The figure's only supply cable plugs in at ground level, and this part holds its socket.

It is fixed to the outer side of a steel base rail, 100 mm high, that lies on the slab. The socket faces along the rail. Its flange is 124 x 84 mm, its body is 86 x 72 mm, with corners of 6 mm radius, and passes 28 mm behind the flange's face, and it has four M4 screws on 110 x 65 mm. Leave 20 mm between flange and rail. The frame's earth lead also ends here, on an M6 ring terminal that must stay reachable with the plug in.

A fitter may lean on the plug with 300 N. A loose cover closes the space at 110 mm above the slab. Rain reaches it. Thirty a year.

A flat plate is enough. One edge is welded to the rail, which also makes the earth path, so nothing needs bending. It is laser-cut from 6 mm S355, 174 x 96 mm, and primed after welding. The earth thread, and a spot of 16 mm round it on the socket's side, are masked first, since the ring terminal needs bare steel; grease keeps the rain off it once it is bolted down.

The window is 87 x 73 mm, 1 mm over the socket's body. The four M4 holes are tapped in the plate, so no nuts have to be held behind it.

The weakest place is beside the window, where two strips of 11.5 mm remain. With 300 N on the plug, 300 x 43.5 mm / 138 mm³ = 95 MPa, which S355 bears easily. That is a push straight at the plate. A lean from the side or from above, 100 mm out on the plug, brings 300 x 100 = 30,000 N mm. From the side it bends the strips with 30,000 / 138 = 217 MPa, still under the 355 MPa at which S355 yields. From above it twists the plate; the socket's flange bridges the window, and the full plate next to the rail bears 3 x 30,000 / (96 x 6²) = 26 MPa of shear.

The M6 earth thread lies 76 mm from the socket's centre, on the side away from the rail. That is 14 mm outside the flange, so the terminal clears it. At 96 mm high the plate fits under the cover with its lower edge off the wet slab.

The model, in build123d:

```python
"""Socket bracket. The origin is the socket's centre, on the back of the plate; x runs toward the rail, and the socket's flange lies on the face at z = 6."""

from build123d import *

SOCKET, SOCKET_FLANGE, SOCKET_SCREWS, EARTH_X = (86, 72), (124, 84), (110, 65), -76
THIN_PLATE = 6
UP = (0, 0, 1)
SOCKET_OUT = SOCKET_FLANGE[0] / 2 + 20  # from the side of the rail


def plate(thick, outline, *holes, windows=()):
    """An outline of x, y and a corner's radius; each set of holes is a diameter and its places; windows are outlines too."""
    with BuildPart() as part:
        for corners, mode in ((outline, Mode.ADD), *((window, Mode.SUBTRACT) for window in windows)):
            with BuildSketch() as sketch:
                Polygon(*(c[:2] for c in corners), align=None)
                for x, y, radius in (c for c in corners if len(c) > 2):
                    fillet(sketch.vertices().sort_by_distance((x, y, 0))[0], radius)
            extrude(amount=thick, dir=UP, mode=mode)
        for d, *places in holes:
            with Locations(*places):
                Hole(d / 2)
    return part.part


def oblong(wide, high, radius=6, x=0, y=0):
    return [(x + i * wide / 2, y + j * high / 2, radius) for i, j in ((-1, -1), (1, -1), (1, 1), (-1, 1))]


def corners_of(wide, high, x=0, y=0):
    return [c[:2] for c in oblong(wide, high, 0, x, y)]


wide = SOCKET_OUT - EARTH_X + 16

result = plate(THIN_PLATE, oblong(wide, 96, 4, x=SOCKET_OUT - wide / 2), (4, *corners_of(*SOCKET_SCREWS)), (6, (EARTH_X, 0)), windows=[oblong(SOCKET[0] + 1, SOCKET[1] + 1)])
```
